A drone's camera head is a plastic box, open at the rear. This part closes it against rain and carries both cameras, so that they can be fitted and wired outside the box.

Positions are in mm from the point where the tilt axis, which runs along x, meets the roll axis, seen square to the opening (x across, z up):
- The box's rim runs from x = −58 to 40 and z = −25 to 25, with 4 mm chamfered corners and a 2.5 mm wall.
- Four 2.2 mm tapping screws at x = −52.5 and 34.5, z = ±19.5. Stops round them hold a foam gasket at 2 mm.
- Zoom camera, 115 g and 2.5 W: two M2.5 at (−30 ± 12, −2).
- Thermal camera, 75 g and 1.5 W: two M2.5 at (18 ± 9, 0).
- A small motion sensor is bonded between them and must move with the cameras.
- 120 a year.

Both cameras and the motion sensor sit on this one piece, so it must be flat and stiff. It also closes the largest opening of a plastic box that takes in 4 W. That points to aluminium, which carries the cameras' heat straight to the outside air.

A flat blank does everything, so I laser-cut it from 2 mm 6061. The outline repeats the box's rim, 98 × 50 mm with 4 mm chamfers, and covers the gasket all round without standing proud.

Four 2.5 mm holes pass the tapping screws, and four of 2.9 mm the camera screws. The slight play lets each camera be lined up with its window before it is tightened. But the four camera holes open inside the gasket, with a gap of 0.2 mm round each screw, and rain would creep in under a bare head. So each camera screw goes in with a ring of neutral-cure silicone under its head, and is tightened while that is still wet. Whoever takes a camera off cleans the seats and puts on fresh silicone. The stops in the box set the gasket's squeeze, so the plate needs no step or groove. It is tumbled to take off the burrs, then anodised black.

The part in CadQuery (millimetres):

```python
"""Head back, drawn flat: x is the brief's x, y is the brief's z, and z runs from the outer face (0) into the box."""

import cadquery as cq

CLEAR = {2.2: 2.5, 2.5: 2.9, 2.9: 3.2, 3: 3.4, 4: 4.5}
PLATE_T = 2
CAMERA_X = (-58, 40)
CAMERA_H = 50
CAMERA_CHAMFER = 4
ZOOM_AT = (-30, -2)
THERMAL_AT = (18, 0)
CAMERA_SCREWS = [(x, z) for x in (-52.5, 34.5) for z in (-19.5, 19.5)]


def both(v):
    return -v, v


MODULE_SCREWS = [(ZOOM_AT[0] + d, ZOOM_AT[1]) for d in both(12)] + [(THERMAL_AT[0] + d, THERMAL_AT[1]) for d in both(9)]

x0, x1 = CAMERA_X
plate = (
    cq.Workplane("XY", origin=((x0 + x1) / 2, 0, 0))
    .box(x1 - x0, CAMERA_H, PLATE_T, centered=(True, True, False))
    .edges("|Z")
    .chamfer(CAMERA_CHAMFER)
    .faces(">Z")
    .workplane(origin=(0, 0, 0))
    .pushPoints(CAMERA_SCREWS)
    .hole(CLEAR[2.2])
    .faces(">Z")
    .workplane(origin=(0, 0, 0))
    .pushPoints(MODULE_SCREWS)
    .hole(CLEAR[2.5])  # the module screws are sealed with silicone under their heads
)

result = plate
```
